- Turns a suction pad through 180 degrees, so that it can grip totes on either side of a robot, and leads the pad's air out.
- Datum: z along the turning axis, 0 at the pad's centre.
- Drive: a 10 mm shaft with a flat, from a bracket face at z -60 to z -44; 4 N·m, 10 N·m at peak.
- Far bearing: a flanged bush of bore 12, from z 17 to 24.
- Pad: an 18 mm square neck that ends 9 mm from the axis, with an M10 x 1 thread. A hollow bolt from the opposite side holds it; its head also bears 9 mm from the axis, and it lets the air out at the axis.
- Hose swivel with an M6 thread, on the axis beyond the bush.
- Pull along the neck: 500 N at peak. Air at 0.8 bar below ambient.
- 100 a year.

Shaft socket, journal and air hole share one axis, so this is a turned part, in 6061 to keep the moving end light. The body is 24 across and 75.5 long, and steps down to a 12 mm journal for the bush.

Two seats are milled across it at z 0, each 3 mm deep and 18.1 wide. The pad's square neck sits in one and can't twist. The hollow bolt's head bears on the other, and its shank passes through a 10.2 mm cross hole. Air leaves the bolt there and goes out through a 5 mm bore along the journal to the swivel, so no hose has to wrap round the bar.

The cross hole is the weakest place in bending. With 500 N between supports 60 and 21 mm away, bending is 7.8 N·m, and the section left gives about 16 MPa.

The drive's shaft enters a 17 mm deep socket, where an M6 set screw bears on its flat. It alone carries the torque, and an M6 holds about 4 kN at the shaft's surface, 5 mm from the axis: 20 N·m, against 10 N·m at peak. An M4 is too small: it holds about 1.7 kN, or 8.5 N·m.

CAD program (CadQuery, mm):

```python
"""Flip bar. Along z. The pad's neck is keyed in one slot, the banjo bolt's head bears in the other; the air is drawn through the journal, where the hose's swivel sits."""

import math
import cadquery as cq

SIDES = (-1, 1)  # along x: the neck's seat, the bolt head's seat
PITCH = {2: 0.4, 2.5: 0.45, 3: 0.5, 4: 0.7, 5: 0.8, 6: 1, 8: 1.25, 10: 1.5, 12: 1.75}  # ISO 261 coarse threads
LEAD_IN = 0.5
BRACKET_T = 6
GEARMOTOR_SHAFT = 10
TROLLEY_SIDE = 66
FLIP_BAR_D = 24
FLIP_JOURNAL = 12
FLIP_BEARER_X = 18
PAD_NECK = 18
PAD_SEAT = 9


def drilled(d, depth, z):
    """A blind hole up from z that ends in the drill's point."""
    tip = d / 2 / math.tan(math.radians(59))
    return (
        cq.Workplane("XZ")
        .polyline([(0, z), (d / 2, z), (d / 2, z + depth), (0, z + depth + tip)])
        .close()
        .revolve(360, (0, 0, 0), (0, 1, 0))
    )


FLIP_BAR_X0, FLIP_SET_X, FLIP_SOCKET = BRACKET_T + 1 - TROLLEY_SIDE, -51, 17

r, journal, shoulder, end = FLIP_BAR_D / 2, (FLIP_JOURNAL - 0.05) / 2, FLIP_BEARER_X - 1.5, FLIP_BEARER_X + BRACKET_T + 0.5

bar = (
    cq.Workplane("XY", origin=(0, 0, FLIP_BAR_X0))
    .circle(r)
    .extrude(shoulder - FLIP_BAR_X0)
    .edges("%CIRCLE")
    .chamfer(LEAD_IN)
)
bar = bar.union(
    cq.Workplane("XY", origin=(0, 0, shoulder))
    .circle(journal)
    .extrude(end - shoulder)
    .faces(">Z")
    .edges()
    .chamfer(LEAD_IN)
)
bar = bar.cut(drilled(GEARMOTOR_SHAFT, FLIP_SOCKET, FLIP_BAR_X0))
# M6 set screw: it alone carries the drive's torque
bar = bar.cut(cq.Workplane("YZ", origin=(0, 0, FLIP_SET_X)).circle(6 / 2).extrude(r))
for s in SIDES:
    bar = bar.cut(cq.Workplane("XY").box(r, 3 * r, PAD_NECK + 0.1).translate((s * (PAD_SEAT + r / 2), 0, 0)))
bar = bar.cut(cq.Workplane("YZ").circle(10.2 / 2).extrude(2 * r, both=True))

top = cq.Workplane("XY", origin=(0, 0, end))
bar = bar.cut(top.circle((6 - PITCH[6]) / 2).extrude(-(end - 2)))
bar = bar.cut(top.circle(6 / 2).extrude(-8))

result = bar
```
